Landing gear for one side of a 135 g toy quadcopter; two alike parts serve an aircraft, 200,000 a year.

Positions count from the belly's centre, z up, belly face at z 0:

- Two sockets at x 29, y ±29: vertical through-holes 7 mm deep, 3.87 mm wide at the belly and 3.7 at the top, with 5 mm free above.
- The battery door's outer face is at z −0.9. A payload under it needs 30 mm above the floor.
- The door hinges at x 20.6, z −2.1, reaches 45 mm from its axis, and must open at least 110°.
- The aircraft must stand steadily on short grass.
- A 1 m fall brings 1.3 J, shared by two of these parts.
- Owners replace it by hand, without tools.

The part should flex in a fall and go in by hand. PP does both, and a moulded rod gives a whole side in one piece.

The 3.6 mm rod leaves the sockets outward and down to x 47, then runs fore and aft as a foot 98 mm long overall. Its underside is at z −37, which leaves 36 mm under the door. The foot arches up 4.3 mm in the middle, so the aircraft stands near the four corners. The door reaches 126° before it meets the rod.

Each end is a peg as thick as the rod, with a cone widening to 4.8 mm that seats on the belly. A 1 mm slit lets the peg's halves close while barbs, 0.4 mm proud, pass the socket. Ramps under the barbs release them under a firm pull.

The tool opens sideways along x, parting on the rod's centre line. Slit and barbs face so that this draw forms them without slides. The 1 m fall is to be tested.

The model, in FreeCAD:

```python
"""Skid. Heights count from the seam between the aircraft's shells, 14 mm above the belly face."""

import math
import FreeCAD as App
import Part
from FreeCAD import Vector

SEAM = 51  # above the floor
SLIGHT_DRAFT = 0.7  # degrees, on the pegs
PLAY = 0.1  # a side, between mouldings
LEAD_IN = 0.3
BELLY = -14
SKID_AT, SKID_TRACK, SKID_REACH, SKID_D, SKID_ARCH = 29, 47, 47, 3.6, 4.3
SKID_TOP_D, SKID_FLARE = 4.8, 2.5
SKID_SOCKET_L, SKID_BARB, SKID_NOSE, SKID_SLIT_W, SKID_SLIT_AT = 7, 0.4, 1.8, 1, 2.2
SKID_SOLE = SKID_D / 2 - SEAM
SKID_CORNERS = [(SKID_AT, SKID_AT, -21, 8), (SKID_TRACK, SKID_REACH, -39.5, 8), (SKID_TRACK, SKID_REACH, SKID_SOLE, 5), (SKID_TRACK, 37, SKID_SOLE, 40), (SKID_TRACK, 13, SKID_SOLE + SKID_ARCH, 80)]


def post(x, y, d, start, end, draft=SLIGHT_DRAFT):
    """A round pin that is d across at its end and grows toward its start."""
    length = abs(end - start)
    return Part.makeCone(d / 2 + length * math.tan(math.radians(draft)), d / 2, length, Vector(x, y, start), Vector(0, 0, end - start))


def bent(start, corners, end):
    """A line from start to end round corners (x, y, z, bend radius)."""
    points = [Vector(*p[:3]) for p in (start, *corners, end)]
    edges = []
    last = points[0]
    for before, corner, after, (*_, radius) in zip(points, points[1:], points[2:], corners):
        into, out = (corner - before).normalize(), (after - corner).normalize()
        half = into.getAngle(out) / 2
        lead = radius * math.tan(half)
        arc_start, arc_end = corner - into * lead, corner + out * lead
        middle = corner + (out - into).normalize() * (radius / math.cos(half) - radius)
        edges.append(Part.LineSegment(last, arc_start).toShape())
        edges.append(Part.Arc(arc_start, middle, arc_end).toShape())
        last = arc_end
    edges.append(Part.LineSegment(last, points[-1]).toShape())
    return Part.Wire(edges)


def rod(path, d):
    first = path.Edges[0]
    start = first.valueAt(first.FirstParameter)
    along = first.tangentAt(first.FirstParameter)
    profile = Part.Wire(Part.Circle(start, along, d / 2).toShape()).rotated(start, along, 50)
    return path.makePipeShell([profile], True, False)


def skid_line():
    corners = SKID_CORNERS + [(x, -y, z, bend) for x, y, z, bend in SKID_CORNERS[::-1]]
    return bent((SKID_AT, SKID_AT, BELLY - SKID_FLARE), corners, (SKID_AT, -SKID_AT, BELLY - SKID_FLARE))


def skid_peg():
    """As thick as the rod, and split; its barbs spring out over the socket, and their ramps let go under a firm pull."""
    r, neck = SKID_D / 2, SKID_SOCKET_L + PLAY
    sections = [Part.Wire(Part.Circle(Vector(0, 0, neck), Vector(0, 0, 1), r).toShape())]
    for rise, across, along in ((SKID_BARB / 2, r, r + SKID_BARB), (SKID_BARB + PLAY, r, r + SKID_BARB), (SKID_NOSE, r - SKID_BARB, r - LEAD_IN)):
        z = neck + rise
        ellipse = Part.Ellipse(Vector(0, along, z), Vector(-across, 0, z), Vector(0, 0, z))
        sections.append(Part.Wire(ellipse.toShape()))
    peg = Part.makeLoft(sections, True, True)
    peg = peg.fuse(post(0, 0, SKID_D, 0, neck))

    x, w = -SKID_D, SKID_SLIT_W / 2
    bottom, top = SKID_SLIT_AT, SKID_SLIT_AT + SKID_SOCKET_L
    slit = Part.Wire([
        Part.Arc(Vector(x, -w, bottom + w), Vector(x, 0, bottom), Vector(x, w, bottom + w)).toShape(),
        Part.LineSegment(Vector(x, w, bottom + w), Vector(x, w, top - w)).toShape(),
        Part.Arc(Vector(x, w, top - w), Vector(x, 0, top), Vector(x, -w, top - w)).toShape(),
        Part.LineSegment(Vector(x, -w, top - w), Vector(x, -w, bottom + w)).toShape(),
    ])
    return peg.cut(Part.Face(slit).extrude(Vector(2 * SKID_D, 0, 0)))


ends = []
for y in (SKID_AT, -SKID_AT):
    ends.append(Part.makeCone(SKID_D / 2, SKID_TOP_D / 2, SKID_FLARE, Vector(SKID_AT, y, BELLY - SKID_FLARE)))
    ends.append(skid_peg().translated(Vector(SKID_AT, y, BELLY)))
skid = rod(skid_line(), SKID_D).multiFuse(ends)

result = skid
Part.show(result)
```
